- Close the rear of a light-tight box. The panel is the end of a drawer and carries the two latches that pull it shut.
- Datum: x from the centreline, z up from the bench.
- Drawer floor: 6 mm plate from z 13 to 19, butting against the panel's inner face, with M3 threads in its edge at x ±30 and ±90, z 16.
- Box mouth: outer faces at x ±129.5, underside at z 10, top plate up to z 123. A foam gasket is bonded to the panel all round the mouth.
- Latches: housing 73.5 x 24 mm with 6 mm corners; flange 80 x 42 mm and 2 mm thick, with two M3 holes 34 mm apart. Shafts at x ±107, z 85. Each housing runs from 62 mm inboard of its shaft to 11.5 mm outboard, level with it; the M3 holes lie 26 mm inboard, one above the housing and one below. A pawl 19 mm long behind each housing must pass through with it.
- The cover round the panel is open to x ±136.9 at z 7, narrowing to ±134.8 at z 123.
- Users pull the drawer by the latches, with about 20 N.
- 200 a year.

Everything on the drawer's end hangs on this plate, and it must press a gasket evenly from two latches. It is cut from 8 mm 6061 plate and anodised black. The thickness keeps the rim flat and gives the 8 mm latch screws 6 mm of thread behind the 2 mm flange.

The outline is 264 x 116 mm, from z 7 to z 123. It overlaps the box's sides by 2.5 mm and its underside by 3 mm, which gives the foam a backing, and it passes the cover with at least 2.8 mm on each side.

Two cut-outs of 75.6 x 24.4 mm, centred on x ±81, take the latch housings. They are about 2 mm longer than the housings, so each latch can be tilted in with its pawl. Their 6.2 mm corners suit a milling cutter. Four plain holes along the lower edge take the screws into the drawer floor.

CAD program (FreeCAD, mm):

```python
"""End panel."""

import FreeCAD as App
import Part
from FreeCAD import Vector

FRONT = Vector(0, -1, 0)
SIDES = (-1, 1)
CLEARANCE = {3: 3.4, 4: 4.5, 6: 6.6}


def span(size, middle=0):
    return middle - size / 2, middle + size / 2


SLAB = 6
BOX_REAR = 272
CEILING = 117
TOP = CEILING + SLAB
LATCH_Z = 85
BED = 19
DRAWER_REAR = BOX_REAR + 2
PANEL_T = 8
PANEL_X = 132
PANEL_LOW = 7
PANEL_SCREWS = [Vector(x, DRAWER_REAR + PANEL_T, BED - SLAB / 2) for x in (-90, -30, 30, 90)]
LATCHES = [Vector(s * (107 - 26), DRAWER_REAR + PANEL_T, LATCH_Z) for s in SIDES]
LATCH_SCREWS = [Vector(0, 2, s * 17) for s in SIDES]


def block(x, y, z, radius):
    """A box between pairs of coordinates, with its edges along y rounded."""
    box = Part.makeBox(x[1] - x[0], y[1] - y[0], z[1] - z[0], Vector(x[0], y[0], z[0]))
    return box.makeFillet(radius, [e for e in box.Edges if e.BoundBox.YLength > 1])


thickness = (DRAWER_REAR, DRAWER_REAR + PANEL_T)
panel = block(span(2 * PANEL_X), thickness, (PANEL_LOW, TOP), 3)

cuts = []
for latch in LATCHES:
    cuts.append(block(span(75.6, latch.x), thickness, span(24.4, latch.z), 6.2))
    for screw in LATCH_SCREWS:
        cuts.append(Part.makeCylinder(3 / 2, 12, latch + screw, FRONT))
for screw in PANEL_SCREWS:
    cuts.append(Part.makeCylinder(CLEARANCE[3] / 2, PANEL_T, screw, FRONT))

result = panel.cut(cuts)
Part.show(result)
```
